Four posts help to hold up the deck of an indoor delivery robot, and with it the column and trays. Each stands between a 4 mm steel bridge, whose top is the datum, and a 4 mm aluminium deck whose underside must lie 178 mm higher; both plates have a hole for an M6 screw on the post's axis, 6.6 mm in the bridge and 7 mm in the deck. When somebody shoves the robot's head, a post sees up to 300 N along its axis, either way, and 20 N across it. A shelf for electronics passes 70 mm above the datum, with edges 14 mm and 18 mm from the axis. We need 4,800 a year, for dry indoor use with the odd splash.

The loads are small: 20 N across half the length is 1.8 N m, or 4 MPa in a 16 mm bar. The ends decide the diameter. An M6 screw pulls with about 5 kN, and the deck is aluminium with a 7 mm hole. A 16 mm post with 0.5 mm chamfers bears on 138 mm², so the deck sees 36 MPa. A 10 mm post would leave about 25 mm² and 200 MPa, over two thirds of the yield of a strong aluminium.

Sixteen millimetres also stays 6 mm clear of the nearer shelf edge.

The post is plain round bar, faced to 178 mm and tapped M6 at both ends, so it has no right way up. The threads are 14 mm deep, with 4 mm of drilled run-out for the tap. Free-cutting steel suits a part that is all turning and tapping, and zinc plating copes with splashes. The length is what matters, since the posts together set the deck level.

The model, in FreeCAD:

```python
"""Deck post."""

import FreeCAD as App
import Part
from FreeCAD import Vector

TAP_DEEP = 14
CASTOR_H = 80
BRIDGE_T = 4
BRIDGE_TOP = CASTOR_H + BRIDGE_T
POST_D = 16
DECK_Z = 262
UP, DOWN = Vector(0, 0, 1), Vector(0, 0, -1)


def tapped_end(z, inward, size=6, pitch=1):
    """A blind tapped hole with its drilled run-out."""
    core = (size - pitch) / 2
    mouth = Vector(0, 0, z)
    thread = Part.makeCylinder(size / 2, TAP_DEEP, mouth, inward)
    drill = Part.makeCylinder(core, TAP_DEEP + 4, mouth, inward)
    tip = Part.makeCone(core, 0, 0.6 * core, mouth + inward * (TAP_DEEP + 4), inward)
    return thread.multiFuse([drill, tip])


POST_L = DECK_Z - BRIDGE_TOP

post = Part.makeCylinder(POST_D / 2, POST_L)
post = post.makeChamfer(0.5, [e for e in post.Edges if isinstance(e.Curve, Part.Circle)])
post = post.cut(tapped_end(POST_L, DOWN))
post = post.cut(tapped_end(0, UP))

result = post.removeSplitter()
Part.show(result)
```
